Please design the last gear of a right-angle gearmotor, 3,000 a year. It sits on a hollow shaft and takes 45 N m, 90 at peak, at 66.7 rpm, either way round, in grease for life.

Its seat on the shaft is ground to 45.04 mm and is 20 mm long, from a 51 mm collar to a retaining ring. The shaft has a seat for an 8 × 7 × 18 key, sunk 4 mm. The mating pinion has 14 teeth of normal module 1.25 and 20 degrees, helix 13.54 degrees right-hand, profile shift +0.3, and covers your full width. Centres are 54 mm and the stage is 5:1. The gear must not creep on the shaft when the load reverses.

5:1 on a 14-tooth pinion asks for 70 teeth, left-hand. With this helix the unshifted pair already stands on 54 mm centres, so the gear takes a shift of −0.3 to balance the pinion, and its addendum drops to 0.7 module.

The pitch radius is 45 mm, so peak torque gives 2,000 N. Over 20 mm of face and module 1.25, with a form factor of 2.7 at most, the tooth roots see up to 216 MPa. Case-hardened 16MnCr5 carries that easily. The gear is turned, hobbed, broached, hardened and then ground in its bore.

The bore is 45.00 mm, a press of 0.04 mm, so reversing load doesn't work the key. Chamfers of 0.5 mm lead it on. The keyway is 8 mm wide and clears the key's top by 0.3 mm. The body stays a plain solid disc, with 17 mm of steel between keyway and tooth roots.

CAD program (FreeCAD, mm):

```python
"""Output gear. Z runs along the shaft from its middle: the gear stands on the collar at Z = 6 and ends at the retaining ring at Z = 26."""

import math
import FreeCAD as App
import Part
from FreeCAD import Vector


class Gear:
    def __init__(self, module, teeth, helix, shift, addendum, backlash, start, width):
        self.module = module
        self.teeth = teeth
        self.helix = helix  # + is a right hand
        self.shift = shift  # in modules
        self.addendum = addendum  # in modules
        self.backlash = backlash
        self.start = start
        self.width = width


LEAD_IN = 0.5
OUTPUT_CIRCLIP = (45, 42.5, 1.75, 4.7)
OUTPUT_KEY = (8, 7, 18, 4)
KEY_PLAY = 0.3
CENTRES = 54
HELIX = math.degrees(math.acos(1.25 * (14 + 70) / 2 / CENTRES))
OUTPUT_GEAR = Gear(module=1.25, teeth=70, helix=-HELIX, shift=-0.3, addendum=0.7, backlash=0.06, start=6, width=20)


def slope(degrees):
    return math.tan(math.radians(degrees))


def polar(r, degrees):
    return r * math.cos(math.radians(degrees)), r * math.sin(math.radians(degrees))


def half_section(points):
    """The face of a turned shape, from (r, z) points."""
    corners = [Vector(r, 0, z) for r, z in points]
    return Part.Face(Part.makePolygon(corners + corners[:1]))


def keyway_top(key, d):
    return d / 2 - key[3] + key[1] + KEY_PLAY


def keyway(width, top, length=200):
    return Part.makeBox(top, width, length, Vector(0, -width / 2, -length / 2))


def pitch_radius(gear):
    return gear.module * gear.teeth / 2 / math.cos(math.radians(gear.helix))


def tip_radius(gear):
    return pitch_radius(gear) + gear.addendum * gear.module


def root_radius(gear):
    return pitch_radius(gear) - (1.25 - gear.shift) * gear.module


def twist(gear):
    """Radians by which the teeth wind in a millimetre."""
    return slope(gear.helix) / pitch_radius(gear)


def half_tooth(gear, r):
    """Half the angle that an involute tooth of 20 degrees takes at a radius."""
    involute = lambda a: math.tan(a) - a
    pressure = math.atan(slope(20) / math.cos(math.radians(gear.helix)))
    base = pitch_radius(gear) * math.cos(pressure)
    at_pitch = (math.pi / 2 + 2 * gear.shift * slope(20) - gear.backlash / gear.module) / gear.teeth
    return at_pitch + involute(pressure) - involute(math.acos(min(base / r, 1)))


def spline(points):
    curve = Part.BSplineCurve()
    curve.interpolate(points)
    return curve.toShape()


def toothed(gear):
    """A helical wheel; at its start, the middle of a tooth lies on +X."""
    root, tip = root_radius(gear), tip_radius(gear)
    radii = [root + (tip - root) * k / 5 for k in range(6)]
    pitch = 360 / gear.teeth

    def point(r, degrees):
        return Vector(*polar(r, degrees), gear.start)

    rising, falling = ([point(r, side * math.degrees(half_tooth(gear, r))) for r in radii] for side in (-1, 1))
    tooth = [
        spline(rising),
        Part.Arc(rising[-1], point(tip, 0), falling[-1]).toShape(),
        spline(falling),
        Part.Arc(falling[0], point(root, pitch / 2), point(root, pitch - math.degrees(half_tooth(gear, root)))).toShape(),
    ]
    axis = Vector(0, 0, 1)
    section = Part.Wire([e.rotated(Vector(0, 0, 0), axis, k * pitch) for k in range(gear.teeth) for e in tooth])

    # The section runs straight up the axis and turns with the helix
    spine = Part.Wire(Part.makeLine(Vector(0, 0, gear.start), Vector(0, 0, gear.start + gear.width)))
    helix = Part.makeHelix(2 * math.pi / abs(twist(gear)), gear.width, 1, 0, twist(gear) < 0)
    helix.translate(Vector(0, 0, gear.start))
    sweep = Part.BRepOffsetAPI.MakePipeShell(spine)
    sweep.setAuxiliarySpine(helix, True, 0)
    sweep.add(section)
    sweep.build()
    sweep.makeSolid()
    return sweep.shape()


GEAR_END = OUTPUT_GEAR.start + OUTPUT_GEAR.width


def wheel_bore(d, start, end):
    r = d / 2
    return [(r + LEAD_IN, end), (r, end - LEAD_IN), (r, start + LEAD_IN), (r + LEAD_IN, start)]


d = OUTPUT_CIRCLIP[0]
gear = toothed(OUTPUT_GEAR)
bore = half_section([(0, OUTPUT_GEAR.start), (0, GEAR_END), *wheel_bore(d, OUTPUT_GEAR.start, GEAR_END)])
gear = gear.cut(bore.revolve(Vector(0, 0, 0), Vector(0, 0, 1), 360))
gear = gear.cut(keyway(OUTPUT_KEY[0], keyway_top(OUTPUT_KEY, d)))

result = gear
Part.show(result)
```
